The hopper of a sweeper swings on long links from two upright posts. Each post carries one pivot on its rear face and one on its front face, and one part should serve all four places. That makes 800 a year.

Measured from the pivot's axis, which runs sideways:

- The post's face is 40 mm away. The post is box section, 30 × 30 × 3 mm.
- At the rear pivot, a cross beam's underside lies 50 mm above.
- The pivot pin is 20 mm. Its 54 mm flange lies on the outer side and is held by two M6 screws, 20 mm above and below the axis.
- The load is up to 6,400 N downward, 17 mm inboard of the part's middle plane.
- The links swing past on the inner side, so nothing may stand out there.
- Left and right pins must share one line.

The load sits beside the part as well as 40 mm out from the post, so it both bends and twists it. I use a 12 mm plate of S235, laser cut and welded to the post by its edge. This leaves the inner side flat for the links.

The plate is 97 mm high at the post and 60 mm at its outer end. Bending at the post is 6,400 × 40 / 18,800 mm³ = 14 MPa. The twist of 109 N·m gives about 30 MPa.

The foot reaches 42 mm to one side of the axis and 55 mm to the other. With the short side up, it stays 8 mm below the beam and leaves room for the weld. Turned by half a turn, the same plate fits the post's front face.

The 12 mm also gives the M6 threads two diameters of depth. The 20 mm bore is reamed in line with the opposite one after welding.

The part in CadQuery (millimetres):

```python
"""Pivot lug, drawn lying flat: z runs along the pivot's axis, the post is on the -x side, and y points up at the rear pivot."""

import cadquery as cq

TUBE = 30
BACK_Y = 1313
LINK_L = 900
LINK_PINS = [(1368, 220), (1258, 105)]

LINK_TOPS = [(y, z + LINK_L) for y, z in LINK_PINS]
PIVOT_LUG_T = 12
PIVOT_BOLTS = [(0, 20), (0, -20)]


def make_pivot_lug():
    reach = LINK_TOPS[0][0] - BACK_Y - TUBE / 2
    return (
        cq.Workplane("XY")
        .polyline([(-reach, -55), (22, -30), (22, 30), (-reach, 42)])
        .close()
        .extrude(PIVOT_LUG_T)
        .edges("|Z")
        .edges(">X")
        .fillet(12)
        .faces(">Z")
        .workplane(origin=(0, 0, 0))
        .hole(20)
        .faces(">Z")
        .workplane(origin=(0, 0, 0))
        .pushPoints(PIVOT_BOLTS)
        .hole(6)
    )


result = make_pivot_lug()
```
